- Ends the swing of a rover's middle wheel arm through two rubber buffers.
- It spans two frame plates whose inner faces are 120 apart. The inner plate, 6 thick, has a slot 14.3 × 6.3 midway along the stop's end.
- Buffers: bought, 20 across and 15 high, each with an M6 × 18 stud.
- The arm's striker is a flat face 60 × 24, centred between the plates. It meets the buffers squarely.
- Load: 1.1 kN shared by the two buffers, with half the loaded rover's weight on one wheel.
- Worn buffers must be replaceable with the frame in place.
- Mud and water.
- Four per rover, 80 a year.

This is a short beam with two point loads, so a flat bar does. I cut it from S235, 24 × 6 mm and 120 mm between the plates, and weld both ends. Its length also sets the plates apart in the welding jig. A 14 mm tab enters the inner plate's slot by 5 mm and fixes place and angle.

The buffers sit 36 mm apart. Their outer edges are then 56 mm apart, inside the 60 mm striker. Each carries 0.55 kN at 42 mm from the nearer plate. If the plates hold the welded ends rigid, the moment there is 0.55 × 42 × 78 / 120 = 15 N m, or 104 MPa in the section. That leaves a factor of two for a blow.

The holes are tapped M6 through the full 6 mm, so a buffer is changed from one side with no nut behind.

The part in build123d (millimetres):

```python
"""Crank stop."""

from build123d import *

FRAME_HALF = 60
INNER_PLATE = 6  # thickness of the inner frame plate, whose slot takes the tab
TAB = 14
BUFFER_SPREAD = 36
STOP_BAR = 6
STOP_WIDTH = 24


def grid(spread, centre=(0, 0)):
    """Four points on a rectangle, or two if one of its sides is 0."""
    return sorted({(centre[0] + i * spread[0] / 2, centre[1] + j * spread[1] / 2) for i in (-1, 1) for j in (-1, 1)})


with BuildPart() as bar:
    with BuildSketch():
        Rectangle(2 * FRAME_HALF, STOP_WIDTH)
        with Locations((FRAME_HALF, 0)):
            Rectangle(2 * (INNER_PLATE - 1), TAB)
        with Locations(grid((BUFFER_SPREAD, 0))):
            Circle(3, mode=Mode.SUBTRACT)
    extrude(amount=STOP_BAR / 2, both=True)

result = bar.part
```
